This housing closes a vacuum cleaner's fan from below. The datum is the lower end of the lid's round wall; down is negative.

- Lid wall: radii 79.85 to 82.5 mm, to be centred and sealed. Six bosses on a 180 mm circle, the first 40° from the right towards the rear, take 4.2 × 16 mm screws from below.
- Impeller: 125 mm across, from −12 to −23.8 mm. Its eye has a lip down to −26.5 mm, 44 mm inside, 45.6 mm outside. In its middle turn the shaft's nut, 13 mm across flats, down to −24.7 mm, and the end of the 8 mm shaft, down to −27 mm. Keep 1 mm clear.
- Below: a filter cage with its top at −33 mm and a 131.7 mm opening. It has windows left and right, 17 mm wide, from −37.2 to −41.2 mm, to snap into.
- A rubber seat ring with a 40.4 mm bore and a 2.5 mm wall, 10 mm long, hangs below −33 mm round the intake. Its lip flares on below, to 60 mm across at −48 mm.
- Intake at least 35 mm; no 12 mm finger may reach the fan.
- Suction pulls down with 385 N; a float pushes the seat ring up with 51 N.
- Damp air, 60 °C.
- 100,000 a year.

The bowl is one PP injection moulding, 33 mm deep with 2 mm walls. Two small slides form the cage tabs.

- **Joint:** the lid's wall stands in a groove between a 3 mm spigot and a 1.5 mm lip, with 0.05 mm play a side. The flanks still seal if suction draws the flange down a little. Six ears, 4 mm thick, take 64 N each.
- **Intake:** a neck with a 38 mm bore reaches 2.5 mm into the impeller's eye, 1.1 mm clear. A low ring outside the lip, also 1.1 mm clear sideways, holds back air returning to the eye.
- **Guard:** three ribs at 10 mm pitch leave gaps under 9 mm.
- **Floor:** two rings below it, joined by twelve ribs 8.5 mm deep, stiffen it against suction. The outer ring centres the cage and carries two 1 mm tabs.
- **Seat ring:** it stretches from 40.4 mm over the 42 mm neck, where a small bead under it helps to hold it.

Two staggered slots drain spray.

The model, in FreeCAD:

```python
"""Fan bowl.

The origin is at the floor's underside, 33 mm below the lower end of the lid's round wall.
JOINT_Z, MOTOR_Z, FAN_Z and BOWL_Z are heights from a level 1 mm below that end.
"""

from math import radians, tan
import FreeCAD as App
import Part
from FreeCAD import Vector

WALL, THIN, RIB, PLAY = 2.5, 2, 1.2, 0.3  # mouldings
DRAFT, LEAST = 1, 0.6  # degrees on walls, and on ribs and in bores
BIG_CLEAR = 4.5
CHANNEL_R = 82.5
JOINT_Z = 1
MOTOR_Z = -3
BOWL_SCREWS = (90, 40, 6)  # radius, first angle, count
SPACER_H = 8
DISC_T = 1
BLADE_T = 0.8
BLADE_H = 9
EYE_D = 44
FAN_Z = MOTOR_Z - 0.5 - SPACER_H - DISC_T
BOWL_H, EAR_T, SPIGOT_H, RING_R, SNAP, SNAP_Z, SNAP_H, SNAP_ARC = 33, 4, 3, 65.6, 1, 4.5, 3, 14
NECK_R, NECK_H, NECK_TOP, NECK_BEAD, GRID_PITCH, BOWL_RIBS, BOWL_RIB_H = EYE_D / 2 - 1, 10, 9, 0.25, 10, 12, 8.5
BOWL_R, EYE_RING_R, FAN_GAP = CHANNEL_R - WALL - 0.7, EYE_D / 2 + BLADE_T + 1, 3.8
JOINT_LIP, JOINT_PLAY, JOINT_LEAD = 1.5, 0.05, 0.5
BOWL_Z = JOINT_Z - BOWL_H

ORIGIN, UP = Vector(0, 0, 0), Vector(0, 0, 1)


def lean(height, angle=DRAFT):
    return height * tan(radians(angle))


def post(d, h, angle=DRAFT):
    """A drafted round, d across where it is placed, that widens over h (downward if negative)."""
    up = Vector(0, 0, 1 if h > 0 else -1)
    return Part.makeCone(d / 2, d / 2 + lean(abs(h), angle), abs(h), ORIGIN, up)


def rib(length, h, tip=RIB):
    """A drafted rib along x, with its tip at z = 0 and its root at h."""
    root = tip + 2 * lean(h, LEAST)
    points = [(-tip / 2, 0), (tip / 2, 0), (root / 2, h), (-root / 2, h), (-tip / 2, 0)]
    profile = Part.makePolygon([Vector(-length / 2, y, z) for y, z in points])
    return Part.Face(profile).extrude(Vector(length, 0, 0))


def turned(points, z=0, angle=360):
    """A profile of (radius, height above z) points, revolved about the z axis."""
    profile = Part.makePolygon([Vector(x, 0, z + y) for x, y in points + points[:1]])
    return Part.Face(profile).revolve(ORIGIN, UP, angle)


def polar(shape, radius, start, count):
    """Copies of a shape, moved out along x by radius and spread round the z axis."""
    moved = shape.translated(Vector(radius, 0, 0))
    return [moved.rotated(ORIGIN, UP, start + i * 360 / count) for i in range(count)]


def slot(length, d, x, z):
    """The outline of a slot along x, centred on (x, 0, z)."""
    r, s = d / 2, (length - d) / 2
    a, b = Vector(x - s, r, z), Vector(x + s, r, z)
    c, e = Vector(x + s, -r, z), Vector(x - s, -r, z)
    return Part.Wire([
        Part.LineSegment(a, b).toShape(),
        Part.Arc(b, Vector(x + s + r, 0, z), c).toShape(),
        Part.LineSegment(c, e).toShape(),
        Part.Arc(e, Vector(x - s - r, 0, z), a).toShape(),
    ])


def bowl_body(inset):
    body = post(2 * (BOWL_R - inset - lean(BOWL_H)), BOWL_H + inset).translated(Vector(0, 0, inset))
    bottom = min(body.Edges, key=lambda edge: edge.CenterOfMass.z)
    return body.makeFillet(5 - inset, [bottom])


bar = rib(EYE_D, BOWL_RIB_H)
guard = [  # finger guard
    bar.translated(Vector(0, y, THIN - BOWL_RIB_H)) for y in (-GRID_PITCH, 0, GRID_PITCH)
]
intake = (
    post(2 * (NECK_R - THIN), -NECK_H - THIN)
    .fuse(post(2 * (NECK_R - THIN), NECK_TOP))
    .translated(Vector(0, 0, THIN))
    .cut(guard)
)
hub = NECK_R + WALL + 1

# flange with six ears
ear = Part.makeLoft(
    [
        slot(22 - 2 * lean(EAR_T), 12 - 2 * lean(EAR_T), -5, BOWL_H - EAR_T),
        slot(22, 12, -5, BOWL_H),
    ],
    True,
    True,
)
bowl = (
    post(2 * (CHANNEL_R + THIN), -EAR_T, -DRAFT)
    .translated(Vector(0, 0, BOWL_H))
    .multiFuse(polar(ear, *BOWL_SCREWS))
    .fuse(bowl_body(0))
)

# the lid's round wall stands in a groove between spigot and lip, whose flanks still seal when suction pulls on the bowl
r = CHANNEL_R - WALL - PLAY / 2 - JOINT_PLAY
spigot = turned(
    [(0, 0), (r, 0), (r - lean(SPIGOT_H / 2), SPIGOT_H / 2), (r - JOINT_LEAD, SPIGOT_H), (0, SPIGOT_H)],
    BOWL_H,
)
r, rim = CHANNEL_R + JOINT_PLAY, CHANNEL_R + THIN
lip = turned(
    [
        (r, 0),
        (rim, 0),
        (rim - lean(JOINT_LIP), JOINT_LIP),
        (r + JOINT_LEAD, JOINT_LIP),
        (r + lean(JOINT_LIP / 2), JOINT_LIP / 2),
    ],
    BOWL_H,
)
bowl = bowl.fuse(spigot).fuse(lip).cut(bowl_body(THIN)).removeSplitter()

# rings round the seat ring and inside the cage, with ribs between them
for r, h in ((hub, BOWL_RIB_H), (RING_R - THIN, NECK_H)):
    ring = turned([(r, 1), (r + lean(h), -h), (r + THIN - lean(h), -h), (r + THIN, 1)])
    bowl = bowl.fuse(ring)
# a ring round the eye's lip holds back air that would return to the eye, and leaves the floor room to rise
r, top = EYE_RING_R, FAN_Z - BLADE_H - BLADE_T - FAN_GAP - BOWL_Z
eye_ring = turned([(r, 1.5), (r + RIB + 0.2, 1.5), (r + RIB + 0.1, top), (r + 0.1, top)])
spoke = rib(RING_R - hub - THIN, BOWL_RIB_H + 1).translated(Vector(0, 0, -BOWL_RIB_H))
spokes = polar(spoke, (hub + RING_R) / 2, 180 / BOWL_RIBS, BOWL_RIBS)
bowl = bowl.fuse(eye_ring).multiFuse(spokes).removeSplitter()

tab = turned(
    [(RING_R - 1, 0), (RING_R - 1, -SNAP_H - 2), (RING_R + SNAP, -0.6), (RING_R + SNAP, 0)],
    -SNAP_Z,
    SNAP_ARC,
)
for side in (0, 180):  # tabs
    bowl = bowl.fuse(tab.rotated(ORIGIN, UP, side - SNAP_ARC / 2))

bead = Part.makeTorus(NECK_R - lean(NECK_H) + NECK_BEAD - 0.8, 0.8, Vector(0, 0, 3 - NECK_H))
bowl = (
    bowl.fuse(post(2 * NECK_R, NECK_TOP, -DRAFT))  # the neck reaches into the impeller's eye
    .fuse(post(2 * NECK_R, -NECK_H, -DRAFT))
    .fuse(bead)  # bead for the seat ring
    .cut(intake)
)

drain = rib(2 * THIN, NECK_TOP).rotated(ORIGIN, UP, 90)
for y in (NECK_R - 1, -EYE_RING_R):  # staggered slots drain spray
    bowl = bowl.cut(drain.translated(Vector(0, y, THIN)))

screw = post(BIG_CLEAR, -EAR_T).translated(Vector(0, 0, BOWL_H))
bowl = bowl.cut(polar(screw, *BOWL_SCREWS))

result = bowl.removeSplitter()
Part.show(result)
```
